Half of a toy's gearbox: it closes the gear case and carries the motor. Datum: axle centre, x backwards, y down, z inwards from this part's outer face.

- The case meets it at z = 7, from x = -12.5 to 33.5 and y = ±16. It has sockets 2.1 wide and 2.9 deep at x = 1 and 20, y = ±13.5. Tapping screws of 2.3 mm enter 5 to 6 mm at x = -10 and 31, y = ±13.5.
- Motor on the outer face at x = 21: can 24.4, boss 6 x 1.2. Two M2 x 3 screws at y = ±8.5 need 1.5 of thread in the can.
- The 2 mm axle turns at 81 rpm and passes through, with up to 80 N for a moment.
- A fixed 2 mm pin at x = 10.5 ends at z = 1.
- Gears end at z = 4.3 on the axle and z = 2.2 on the pin, and need 0.15 of play.
- No lubrication by the user. 20,000 a year.

Shafts, gears and screws all meet here, and acetal suits each: it runs dry against steel and takes tapping screws. At 20,000 a year one moulding replaces separate bearings.

The floor is 1.5 thick, which leaves the motor screws their 1.5 in the can. A 6.1 hole centres the motor's boss. The side walls are also 1.5, with 1 degree of draft.

Around the axle a boss rises to z = 4.15. It is the gears' thrust face, and it makes the 2.2 running bore 4.15 long. At 80 N that bears 80 / (2 x 4.15) = 10 MPa. A lower boss, to z = 2.05, holds the pin in a blind seat 1.2 deep.

Four pegs, 2 in diameter and 2.6 long, find the case's sockets, so the bores line up before any screw is driven. The corner pilots widen from 1.7 to 1.85 towards the rim, so that their cores pull out.

The model, in FreeCAD:

```python
"""Gearbox lid. Carries the size 300 motor on its outer face; all four corner screws cut their threads in it."""

import math
import FreeCAD as App
import Part
from FreeCAD import Vector

SIDES = (1, -1)  # the two ways from a middle line
RUN_BORE, BORE_CHAMFER = 2.2, 0.3
MODULE = 0.5
PINION_TEETH = 12
GEAR_TEETH = 30
CLUSTER_L = 4.2
GEAR_PLAY = 0.15  # at each thrust face
CENTRES = MODULE * (PINION_TEETH + GEAR_TEETH) / 2
BOX_T, BOX_WALL, DRAFT = 14, 1.5, 1
BOX_HOLES_X, BOX_HOLES_Y, BOX_CORNER_R = (-10, 31), 13.5, 2.5
BOX_PILOT = (1.7, 1.85)
BOX_HALF = BOX_T / 2
BOX_MID = sum(BOX_HOLES_X) / 2
BOX_L = BOX_HOLES_X[1] - BOX_HOLES_X[0] + 2 * BOX_CORNER_R
BOX_H = 2 * (BOX_HOLES_Y + BOX_CORNER_R)
BOX_BLEND_R, BOX_FLOOR_R = 0.8, 0.4
PIT_D, PIT_DEPTH, PIT_Z, SIDE_PIT_PITCH, END_PIT_PITCH = 1.2, 0.2, 2.5, 27, 19  # small pits in the outer walls
PEGS_X, PEG_D, PEG_L = (1, 20), 2, 2.6  # the pegs locate the lid
PEG_RIB_W = 2.2
BEARING_BOSS_D = 4.4
GEAR_PIN_L = 12
PIN_SEAT_D = 2.05
HIGH_CLUSTER_Z, IDLER_Z = 7.6, 5.5
MOTOR_SEAT_D = 6.1
MOTOR_SCREW_R = 8.5
SLOPE = math.tan(math.radians(DRAFT))


def bore_mouth(part, diameter, end):
    """The edge of the central bore at the lower (0) or upper (-1) end."""
    rims = [e for e in part.Edges
            if isinstance(e.Curve, Part.Circle) and abs(e.Curve.Radius - diameter / 2) < 1e-6 and e.isClosed()]
    return sorted(rims, key=lambda e: e.CenterOfMass.z)[end]


BOX_CORNERS = [(x, side * BOX_HOLES_Y) for x in BOX_HOLES_X for side in SIDES]
BOX_PEGS = [(x, side * BOX_HOLES_Y) for x in PEGS_X for side in SIDES]
LID_BOSSES = [(x, BOX_T - z - CLUSTER_L - GEAR_PLAY) for x, z in ((CENTRES, HIGH_CLUSTER_Z), (0, IDLER_Z))]


def outline(quarter, z):
    """A closed wire from the arcs (x, y, radius, start, end) of one quarter, mirrored about the middle of the box."""
    arcs = []
    for x, y, r, start, end in quarter:
        angles = [math.radians(a) for a in (start, (start + end) / 2, end)]
        arcs.append([(x + r * math.cos(a), y + r * math.sin(a)) for a in angles])
    points = []
    for sx, sy in ((1, 1), (-1, 1), (-1, -1), (1, -1)):
        ordered = arcs if sx * sy > 0 else [arc[::-1] for arc in reversed(arcs)]
        points += [[Vector(BOX_MID + sx * x, sy * y, z) for x, y in arc] for arc in ordered]
    edges = []
    for arc, following in zip(points, points[1:] + points[:1]):
        edges.append(Part.Arc(*arc).toShape())
        if arc[-1].distanceToPoint(following[0]) > 1e-6:
            edges.append(Part.LineSegment(arc[-1], following[0]).toShape())
    return Part.Wire(edges)


def envelope_outline(inset, z):
    """The rounded outer rectangle, drawn in by the inset."""
    x, y = BOX_L / 2 - BOX_CORNER_R, BOX_H / 2 - BOX_CORNER_R
    return outline([(x, y, BOX_CORNER_R - inset, 0, 90)], z)


def room_outline(peg_boss_d, inset, z):
    """The room inside the walls, around corner bosses and peg ribs, drawn in by the inset."""
    corner_x, peg_x = BOX_HOLES_X[1] - BOX_MID, PEGS_X[1] - BOX_MID
    blend_x = BOX_L / 2 - BOX_WALL - BOX_BLEND_R
    blend_y = BOX_H / 2 - BOX_WALL - BOX_BLEND_R
    reach = BOX_CORNER_R + BOX_BLEND_R
    across = blend_y - BOX_HOLES_Y
    along = math.sqrt(reach**2 - across**2)
    lean = math.degrees(math.asin(across / reach))
    blend_r = BOX_BLEND_R - inset
    rib_blend = peg_boss_d / 2 + BOX_BLEND_R
    return outline([
        (blend_x, BOX_HOLES_Y - along, blend_r, 0, 90 + lean),
        (corner_x, BOX_HOLES_Y, BOX_CORNER_R + inset, -90 + lean, -180 - lean),
        (corner_x - along, blend_y, blend_r, -lean, 90),
        (peg_x + rib_blend, blend_y, blend_r, 90, 180),
        (peg_x, BOX_HOLES_Y, peg_boss_d / 2 + inset, 0, -180),
        (peg_x - rib_blend, blend_y, blend_r, 0, 90),
    ], z)


def box_envelope():
    """The outside of a gearbox half: floor on z = 0, rim at the parting."""
    envelope = Part.makeLoft([envelope_outline(BOX_HALF * SLOPE, 0), envelope_outline(0, BOX_HALF)], True, True)
    sin, cos = math.sin(math.radians(DRAFT)), math.cos(math.radians(DRAFT))
    pits = []
    for out, reach, pitch in [(Vector(-1, 0, 0), BOX_L / 2, END_PIT_PITCH),
                              *[(Vector(0, side, 0), BOX_H / 2, SIDE_PIT_PITCH) for side in SIDES]]:
        centre = Vector(BOX_MID, 0, BOX_HALF / 2) + out * (reach - BOX_HALF / 2 * SLOPE)
        inward = out * -cos + Vector(0, 0, sin)
        up_wall = out * sin + Vector(0, 0, cos)
        along = Vector(0, 0, 1).cross(out)
        for side in SIDES:
            place = centre + along * (side * pitch / 2) + up_wall * (PIT_Z - BOX_HALF / 2)
            pits.append(Part.makeCone(PIT_D / 2, PIT_D / 2 - PIT_DEPTH, PIT_DEPTH, place, inward))
    return envelope.cut(pits)


def box_half(envelope, bosses, peg_boss_d, corner_hole):
    """What case and lid share: shell, corner holes, axle bearing and the seat of the gear pin."""
    depth = BOX_HALF - BOX_WALL
    room = Part.makeLoft([room_outline(peg_boss_d, depth * SLOPE, BOX_WALL),
                          room_outline(peg_boss_d, 0, BOX_HALF)], True, True)
    half = envelope.cut(room)
    for x, top in bosses:
        height = top - BOX_WALL
        boss = Part.makeCone(BEARING_BOSS_D / 2, BEARING_BOSS_D / 2 - height * SLOPE, height, Vector(x, 0, BOX_WALL))
        half = half.fuse(boss).removeSplitter()
    floor_edges = [e for e in half.Edges if all(abs(v.Z - BOX_WALL) < 1e-4 for v in e.Vertexes)]
    half = half.makeFillet(BOX_FLOOR_R, floor_edges)
    holes = [
        Part.makeCylinder(PIN_SEAT_D / 2, GEAR_PIN_L, Vector(CENTRES, 0, (BOX_T - GEAR_PIN_L) / 2 - GEAR_PLAY)),
        Part.makeCylinder(RUN_BORE / 2, BOX_T, Vector(0, 0, -1)),
    ]
    for x, y in BOX_CORNERS:
        holes.append(Part.makeCone(*[d / 2 for d in corner_hole], BOX_HALF, Vector(x, y, 0)))
    half = half.cut(holes)
    return half.makeChamfer(BORE_CHAMFER, [bore_mouth(half, PIN_SEAT_D, -1)])


lid = box_half(box_envelope(), LID_BOSSES, PEG_RIB_W, BOX_PILOT)
pegs = [Part.makeCylinder(PEG_D / 2, PEG_L, Vector(x, y, BOX_HALF)) for x, y in BOX_PEGS]
lid = lid.fuse(pegs).removeSplitter()
peg_tips = [e for e in lid.Edges if all(abs(v.Z - BOX_HALF - PEG_L) < 1e-4 for v in e.Vertexes)]
lid = lid.makeChamfer(BORE_CHAMFER, peg_tips)
motor_holes = [Part.makeCylinder(MOTOR_SEAT_D / 2, BOX_T, Vector(2 * CENTRES, 0, -1))]
for side in SIDES:
    motor_holes.append(Part.makeCylinder(RUN_BORE / 2, BOX_T, Vector(2 * CENTRES, side * MOTOR_SCREW_R, -1)))
lid = lid.cut(motor_holes)

result = lid
Part.show(result)
```
